- Leads two wire ropes from a carriage over to its counterweight; two such pulleys stand side by side.
- Datum: the pulley's axis and its middle plane.
- Ropes: 2.5 mm, 4.5 to each side of the middle plane. They leave on a line 32 from the axis. Their ends are held 6 to each side of that plane, and come as near as 48 below the axis.
- The next pulley's axis is 71 away at the same height.
- A fixed 4 mm pin lies 37 above the axis and must keep a slack rope in its groove.
- A mounting block's face is 9.5 from the middle plane, on one side.
- Bearing 6200, 30 outside and 9 wide, centred on the middle plane. Its inner ring stays still.
- Load: 460 N of rope pull turned through 90°, so 650 N.
- 40 a year.

The rope's line fixes a pitch diameter of 64, or 25.6 rope diameters, which is gentle on thin wire rope. The outside is then 68: it leaves 3 to the neighbour and 1 under the keeper pin, too little for a 2.5 rope to slip through. Each groove is 2.7 wide with a round root and 3.25 deep, so the rope lies wholly inside, with 0.1 at each flank. Straight flanks would be too tight where the rope leaves: at the ends of the lift it goes from 4.5 to 6 within 48, a slant of 1.8°, and so moves 0.36 sideways in the 11.5 before it passes the rim. There it would chafe on the groove's sharp edge. So each flank leans out by 20° from the top of the round root, at radius 32.1, to the rim. This makes the mouth 4.1 wide and leaves the slanting rope 0.4 there, and the mouth's edges are rounded by 0.3.

A width of 15 leaves 1.65 outside each groove, or 1 at its flared mouth, and 2 to the block. The bearing seat is 29.98 to grip the outer ring, and a 3 mm lip with a 26 hole stops it without touching the inner one. I turn grooves and seat in one chucking, so the ropes run true and the lift doesn't pulse. C45 resists the wire's wear, and blackening suits a dry indoor place.

CAD program (build123d, mm):

```python
"""Pulley."""

from functools import cache
from build123d import *

ROLLER_D = 30
ROLLER_W = 9
PRESS = 0.02
ROLLER_SEAT = ROLLER_D - PRESS
ROPE_D = 2.5
GROOVES_AT = (-4.5, 4.5)
PULLEY_PITCH = 64
PULLEY_D = 68
PULLEY_W = 15
PULLEY_GROOVE = 2.7
GROOVE_FLARE = 0.364  # the flanks lean out by 20 degrees, clear of the rope's slant
GROOVE_MOUTH = [(0, -PULLEY_GROOVE / 2), (3, -PULLEY_GROOVE / 2 - 3 * GROOVE_FLARE), (3, PULLEY_GROOVE / 2 + 3 * GROOVE_FLARE), (0, PULLEY_GROOVE / 2)]  # from the top of the round root to beyond the rim
MOUTH_R = 0.3
LEAD_IN = 0.5


def facing(at, way, across=None):
    return Location(Plane(at, x_dir=across, z_dir=way))


@cache
def cutter(kind, d, depth, pilot, pilot_depth, edge):
    """The room of one hole, from its mouth at z = 0 down."""
    wall = [(d / 2, 0), (d / 2, -depth)]
    if kind == "ream":
        wall = [(d / 2 + LEAD_IN, 0), (d / 2, -LEAD_IN), (d / 2, -depth)]
    if kind == "sink":
        wall = [(d / 2, 0)]
    if edge:  # its chamfer runs on past the mouth, which may lie in a drafted face
        wall = [(d / 2 + 2 * edge, edge), (d / 2, -edge), (d / 2, -depth)]
    if pilot_depth > depth:
        wall += [(pilot / 2, (pilot - d) / 2 if kind == "sink" else -depth), (pilot / 2, -pilot_depth)]
    with BuildPart(mode=Mode.PRIVATE) as room:
        revolve(outline([(0, edge), *wall, (0, wall[-1][1])], plane=Plane.XZ), Axis.Z)
    return room.part.solid()


def sink(holes):
    """Cuts the holes into the part that is being built."""
    if holes:
        add([facing(h.at, h.out) * cutter(h.kind, h.d, h.depth, h.pilot, h.pilot_depth, h.edge) for h in holes], mode=Mode.SUBTRACT)


def outline(points, r=0, plane=Plane.XY):
    with BuildSketch(plane) as shape:
        Polygon(*points, align=None)
        if r:
            fillet(shape.vertices(), r)
    return shape.sketch


def turned(profile, holes=()):
    """A piece of the profile (radius, z), turned about z."""
    with BuildPart() as piece:
        revolve(outline(profile, plane=Plane.XZ), Axis.Z)
        sink(holes)
    return piece.part


PULLEY_ROOT = PULLEY_PITCH / 2 - ROPE_D / 2
PULLEY_PROFILE = [(13, -PULLEY_W / 2), (PULLEY_D / 2, -PULLEY_W / 2), (PULLEY_D / 2, PULLEY_W / 2), (ROLLER_SEAT / 2 + 0.5, PULLEY_W / 2), (ROLLER_SEAT / 2, PULLEY_W / 2 - 0.5), (ROLLER_SEAT / 2, -ROLLER_W / 2), (13, -ROLLER_W / 2)]

with BuildPart() as pulley:
    add(turned(PULLEY_PROFILE))
    with BuildSketch(Plane.XZ):
        with Locations(*[(PULLEY_ROOT + PULLEY_GROOVE / 2, z) for z in GROOVES_AT]):
            Circle(PULLEY_GROOVE / 2)
            Polygon(*GROOVE_MOUTH, align=None)
    revolve(axis=Axis.Z, mode=Mode.SUBTRACT)
    fillet(pulley.edges().filter_by(GeomType.CIRCLE).group_by(SortBy.RADIUS)[-1].sort_by(Axis.Z)[1:-1], MOUTH_R)  # the mouths' edges, without the rim's two ends

result = pulley.part
```
